Tools bolt to our robot at a standard flange, ISO 9409-1-160. I need the piece that joins a welded crate gripper to it, 400 a year.

From the flange's face and axis: a centring recess 100 mm H7, 8 mm deep; six M10 threads on a 160 mm circle; and a 10 mm dowel on the same circle, midway between two threads and standing 10 mm proud. The tool's cable and air hose come through the middle, from a 60 mm bore.

Below, a 127 mm tube of mild steel with a 5 mm wall gets welded on, concentric. That happens after this piece is machined, and nothing is re-cut afterwards. Bending at the flange reaches 1.5 kN m when the robot brakes with its full load. Fitters must be able to take the gripper off and put it back without teaching the robot again.

Welding after machining moves things by a few hundredths, and a round dowel hole would then fight the centring spigot. So each does one job. The spigot, 99.96 mm across and 6 mm high, centres the gripper. The dowel sits in a radial slot, 12 mm long and 10.03 mm wide, and only sets the angle.

The disc is turned from S235 bar, which welds well to the tube, then drilled and slotted. It is 184 mm across, leaves 6.5 mm outside the 11 mm screw holes, and has a 60 mm bore for cable and hose.

At 1.5 kN m the most loaded screw pulls 2 x 1,500 / (6 x 0.08) = 6.3 kN, and does so 16.5 mm outside the tube. With 15 mm of thickness the plate sees about 41 MPa there. The dowel's 10 mm end stays inside that thickness too.

The model, in CadQuery:

```python
"""Gripper adapter."""

import cadquery as cq

PLAY = 0.04  # mean play, on the diameter
LEAD_IN = 1
PILOT = 6  # height of the adapter's spigot; also the depth of the recess that centres a reducer's output
CLEAR = {3: 3.4, 4: 4.5, 5: 5.5, 6: 6.6, 8: 9, 10: 11, 12: 13.5, 16: 17.5, 20: 22, 24: 25}

TUBES = {"A1": (110, 100, 255), "A6": (70, 60, 173)}  # cable guard: outside, bore, length
TOOL_PILOT, TOOL_BOLTS, TOOL_DOWEL = (100, 8), (160, 6, 10), (10, 24)  # ISO 9409-1-160-6-M10
ADAPTER_T = 15
DOWEL_SLOT = (12, TOOL_DOWEL[0] + 0.03)  # length, width; radial, so that the spigot centres the welded gripper and the dowel only clocks it


def adapter_section():
    r, spigot, bore, e = TOOL_BOLTS[0] / 2 + 12, (TOOL_PILOT[0] - PLAY) / 2, TUBES["A6"][1] / 2, LEAD_IN
    return [(bore + e, -ADAPTER_T), (r - e, -ADAPTER_T), (r, e - ADAPTER_T), (r, 0), (spigot, 0), (spigot, PILOT - e), (spigot - e, PILOT), (bore + e, PILOT), (bore, PILOT - e), (bore, e - ADAPTER_T)]


circle, count, thread = TOOL_BOLTS
underside = (0, 0, -ADAPTER_T)

body = cq.Workplane("XZ").polyline(adapter_section()).close().revolve(360, (0, 0, 0), (0, 1, 0))

bolt_holes = (
    cq.Workplane("XY", origin=underside)
    .polarArray(circle / 2, 180 / count, 360, count)
    .circle(CLEAR[thread] / 2)
    .extrude(ADAPTER_T)
)

dowel_slot = (
    cq.Workplane("XY", origin=underside)
    .center(circle / 2, 0)
    .slot2D(*DOWEL_SLOT)
    .extrude(ADAPTER_T)
)

result = body.cut(bolt_holes).cut(dowel_slot)
```
